A robot thumb turns on an upright axis at x = 26, y = -9 (x to the thumb's side, y to the hand's back, z up from the wrist). Design the piece that holds this axis at both ends and fixes it to the palm frame.

Below, a drive unit's flat side lies at z = 19.5, with M1.6 threads at x = 23.9 and 28.1, y = -1.5, a keyway 1.2 wide and 0.8 deep along x at y = 0.6, and a 10.2 mm bearing flange round the axis. Above, the turning carrier ends at z = 82.2 and needs a 3 × 7 × 3 bearing there. Between them it sweeps a 12.5 mm radius. Both slide in together from -x.

The frame's face is y = 10.5, the floor of a rebate 1 mm deep that starts at x = 21 and is open toward +x, with M3 screws from behind at x = 24.5, z = 44 and 65. A finger's motor ends at z = 85.5 over x = 27 to 39, y = 3 to 15. A shell bracket needs two M1.6 threads on top, at x = 23.8 and 28.8, y = -2.8.

The thumb pushes the upper bearing sideways with up to 45 N. Yearly need: 150.

Both ends of the axis belong in one piece, or their alignment would depend on screws. I mill a C from 7075: a 3 mm shelf, a 5 mm web and a 3 mm arm, all 10 mm wide.

The web is weakest at the upper M3 thread. With the bearing 19 mm above it, 45 N gives 0.86 N m on a section 7 wide and 5 thick, or 29 MPa. The web's front stands 14.5 mm from the axis, so the carrier turns freely.

The shelf ends 5.3 mm behind the axis, just clear of the drive's bearing flange. A tongue 1.15 wide and 0.7 high fits the keyway and takes the drive's torque; two screws from below hold it.

The arm's end is round, with a 7.02 mm seat into which the bearing is bonded. Its underside is 0.3 mm above the carrier and chamfered on the side from which that slides in. The top falls 2 mm toward the frame, which leaves about 0.6 mm under the finger's motor.

The model, in build123d:

```python
"""Thumb mount."""

from build123d import *

KNUCKLE_Y = -1
SPREAD_BACK = 10  # middle of the spread module behind the base bend's axis
THUMB_POST = (26, -9)  # the upright opposition axis
THUMB_PIVOT_Z = 71
OPPOSITION_DROP = 46  # opposition module under the thumb's pivot
WORM_OFFSET = 7.5
SLIP = 0.02  # play of a seat that takes retaining compound, and of the keyed shaft ends
CASE_HALF = 5.5
SIDE_HOLES = (-2.1, 2.1)  # M1.6 in both sides, along the worm
KEYWAY = (9.6, 1.2, 0.8)  # in both sides, along the worm: distance from the output axis, width, depth
TONGUE = (1.15, 0.7, -9.5, 2.5)  # fits the keyway and takes the drive unit's torque: width, height; the last two aren't used here, as it runs over the shelf's full width
LEAD_IN = 0.3
SMALL = 1.6  # thread of the module's screws
SMALL_CLEAR = 1.8
SMALL_HEAD_ROOM = 3.2
SMALL_GRIP = 2.1  # metal under a small screw's head
FRAME_FRONT = KNUCKLE_Y + SPREAD_BACK + CASE_HALF
FRAME_BACK = FRAME_FRONT + 3
FRAME_FOOT_Y = FRAME_BACK - 8
MOUNT_W = 10
MOUNT_WEB = 5
MOUNT_ARM = 3
MOUNT_REBATE = 1
MOUNT_SLOPE = (10.5, 2)  # the arm's top falls away under the index finger's spread motor: length, drop
SHELF_EDGE = 5.3  # behind the opposition axis, clear of the bearing's flange
MOUNT_SCREW_X = 24.5
MOUNT_SCREWS = (44, 65)
BRACKET_HOLES = ((23.8, -2.8), (28.8, -2.8))
CARRIER_TOP = (8.5, 10.7, 11.2)  # under and over the top arm, and top of its boss
ARM_PLAY = 0.3  # between the carrier's boss and the mount's arm; the bearing is bonded where it seats on the boss
SLIDE_IN = 0.4  # chamfer under the arm
TOP_BEARING = (3, 7, 3)  # 683
MOUNT_BACK = FRAME_FOOT_Y + MOUNT_REBATE
MOUNT_SHELF = THUMB_PIVOT_Z - OPPOSITION_DROP - CASE_HALF
CARRIER_HEAD = THUMB_PIVOT_Z + CARRIER_TOP[2]
MOUNT_HEAD = CARRIER_HEAD + ARM_PLAY
MOUNT_TOP = MOUNT_HEAD + MOUNT_ARM


def across(y):
    """The plane at y on which a sketch has x to the right and z up; it extrudes toward -y."""
    return Plane.XZ.offset(-y)


def rod(d, start, end):
    way = Vector(end) - Vector(start)
    return Solid.make_cylinder(d / 2, way.length, Plane(origin=start, z_dir=way))


def funnel(d, mouth, way, size=LEAD_IN):
    """The chamfer at the mouth of a hole that runs along way."""
    return Solid.make_cone(d / 2 + size, d / 2, size, Plane(origin=mouth, z_dir=way))


def outline(points, radius=0.0, sharp=()):
    """A face through points, its corners rounded but for those listed in sharp."""
    face = Face(Wire.make_polygon(points))
    corners = [v for v in face.vertices() if radius and all((Vector(v) - Vector(points[k])).length > 1e-6 for k in sharp)]
    face = face.fillet_2d(radius, corners) if corners else face
    return face if face.normal_at().Z > 0 else -face


def mount_side():
    """The thumb mount seen along X: a shelf with a tongue for the opposition module, a web, and an arm over the carrier."""
    y, front, top, sole = THUMB_POST[1], MOUNT_BACK - MOUNT_WEB, MOUNT_TOP, MOUNT_SHELF - MOUNT_ARM
    near, far, crest = y + KEYWAY[0] - TONGUE[0] / 2, y + KEYWAY[0] + TONGUE[0] / 2, MOUNT_SHELF + TONGUE[1]
    points = [(y + SHELF_EDGE, sole), (MOUNT_BACK - 2, sole), (MOUNT_BACK, sole + 2), (MOUNT_BACK, top - MOUNT_SLOPE[1]), (MOUNT_BACK - MOUNT_SLOPE[0], top), (y - MOUNT_W / 2, top),
              (y - MOUNT_W / 2, MOUNT_HEAD), (front, MOUNT_HEAD), (front, MOUNT_SHELF), (far, MOUNT_SHELF), (far, crest), (near, crest), (near, MOUNT_SHELF), (y + SHELF_EDGE, MOUNT_SHELF)]
    return outline(points, 2.1, sharp=(0, 1, 2, 3, 4, 5, 6, 9, 10, 11, 12, 13))


x, y = THUMB_POST
with BuildPart() as mount:
    with BuildSketch(Plane.YZ.offset(x)):
        add(mount_side())
    extrude(amount=MOUNT_W / 2, both=True)
    with BuildSketch(Plane.XY.offset(MOUNT_HEAD)):  # round end and bearing seat of the arm
        with Locations(THUMB_POST):
            Rectangle(2 * MOUNT_W, MOUNT_W, align=(Align.CENTER, Align.MAX))
            Circle(MOUNT_W / 2, mode=Mode.SUBTRACT)
            Circle((TOP_BEARING[1] + SLIP) / 2)
        with Locations(BRACKET_HOLES):
            Circle(SMALL / 2)
    extrude(amount=MOUNT_ARM, mode=Mode.SUBTRACT)
    add(funnel(TOP_BEARING[1] + SLIP, (x, y, MOUNT_TOP), (0, 0, -1)), mode=Mode.SUBTRACT)
    with BuildSketch(across(y + KEYWAY[0])):  # lead-in for the carrier's boss
        with Locations((x - MOUNT_W / 2, MOUNT_HEAD)):
            RegularPolygon(SLIDE_IN, 4)
    extrude(amount=KEYWAY[0] + MOUNT_W / 2, mode=Mode.SUBTRACT)
    for dx in SIDE_HOLES:
        at = (x + dx, y + WORM_OFFSET)
        add([rod(SMALL_CLEAR, (*at, MOUNT_SHELF), (*at, 0)), rod(SMALL_HEAD_ROOM, (*at, MOUNT_SHELF - SMALL_GRIP), (*at, 0))], mode=Mode.SUBTRACT)
    add([rod(3, (MOUNT_SCREW_X, MOUNT_BACK, z), (MOUNT_SCREW_X, MOUNT_BACK - MOUNT_WEB, z)) for z in MOUNT_SCREWS], mode=Mode.SUBTRACT)

result = mount.part
```
